To open a vacuum chamber, the operator lifts its lid by a handle that hangs in front of the machine; normal effort is below 40 N, but somebody may lean on it with 300 N. Its two ends go into sockets of 16.1 mm bore and 25 mm depth, 194 mm apart and open to the front, each locked by an M4 screw from below, 12 mm behind the mouth. The machine's front stands almost level with the mouths, a rubber sleeve 2.5 mm thick will cover the handle, and a gloved hand needs about 45 mm behind the grip. The yearly need is 25.

A bent tube gives a grip and two arms in one piece with no weld to clean, and four bends on a standard bender need no special tool. I choose 304 stainless, 16 mm outside with a 2 mm wall: it fits the sockets, and the wall takes an M4 thread directly, in the underside of each end.

From the sockets the tube runs 59 mm forward, turns down 96 mm and crosses over, with every bend at 32 mm radius, so that the sleeve follows without kinking. With 10.5 mm to the sleeve's surface, 48.5 mm stays free behind the grip.

If 300 N bears on the middle of the crossbar, the moment is at most 300 × 194 / 4 = 14.6 N m. The section modulus is 275 mm³, so the stress is 53 MPa, well inside what annealed 304 bears.

The part in OpenSCAD (millimetres):

```openscad
// Handle tube.

$fn = 96;

eps = 0.01;

YOKE_SOCKET = 25;
HANDLE_X = 97;
HANDLE_REACH = 59;
HANDLE_DROP = 96;
HANDLE_BEND = 32;
HANDLE_D = 16;
HANDLE_WALL = 2;
HANDLE_SCREW_Y = 12;

module both_sides() {
    children();
    mirror([1, 0, 0]) children();
}

module bore(d, z0, z1) {
    translate([0, 0, z0]) cylinder(d = d, h = z1 - z0);
}

// Quarter bend about z, from +x to +y
module bend(d) {
    rotate_extrude(angle = 90)
        translate([HANDLE_BEND, 0]) circle(d = d);
}

// Solid rod along the handle's path; straights run eps into the bends
module handle_rod(d, start) {
    both_sides() {
        // Arm, from its end in the socket to the first bend
        translate([HANDLE_X, HANDLE_BEND - HANDLE_REACH - eps, 0])
            rotate([-90, 0, 0])
                cylinder(d = d, h = start + HANDLE_REACH - HANDLE_BEND + eps);
        translate([HANDLE_X, HANDLE_BEND - HANDLE_REACH, -HANDLE_BEND])
            rotate([90, 0, -90]) bend(d);

        // Drop, between the bends
        translate([HANDLE_X, -HANDLE_REACH, HANDLE_BEND - HANDLE_DROP - eps])
            cylinder(d = d, h = HANDLE_DROP - 2 * HANDLE_BEND + 2 * eps);
        translate([HANDLE_X - HANDLE_BEND, -HANDLE_REACH, HANDLE_BEND - HANDLE_DROP])
            rotate([-90, 0, 0]) bend(d);
    }

    // Crossbar
    translate([0, -HANDLE_REACH, -HANDLE_DROP])
        rotate([0, 90, 0])
            cylinder(d = d, h = 2 * (HANDLE_X - HANDLE_BEND + eps), center = true);
}

module handle_sweep(outside, inside, start) {
    difference() {
        handle_rod(outside, start);
        handle_rod(inside, start + eps);
    }
}

difference() {
    handle_sweep(HANDLE_D, HANDLE_D - 2 * HANDLE_WALL, YOKE_SOCKET);
    both_sides()
        translate([HANDLE_X, HANDLE_SCREW_Y, 0]) bore(4, -HANDLE_D, 0);
}
```
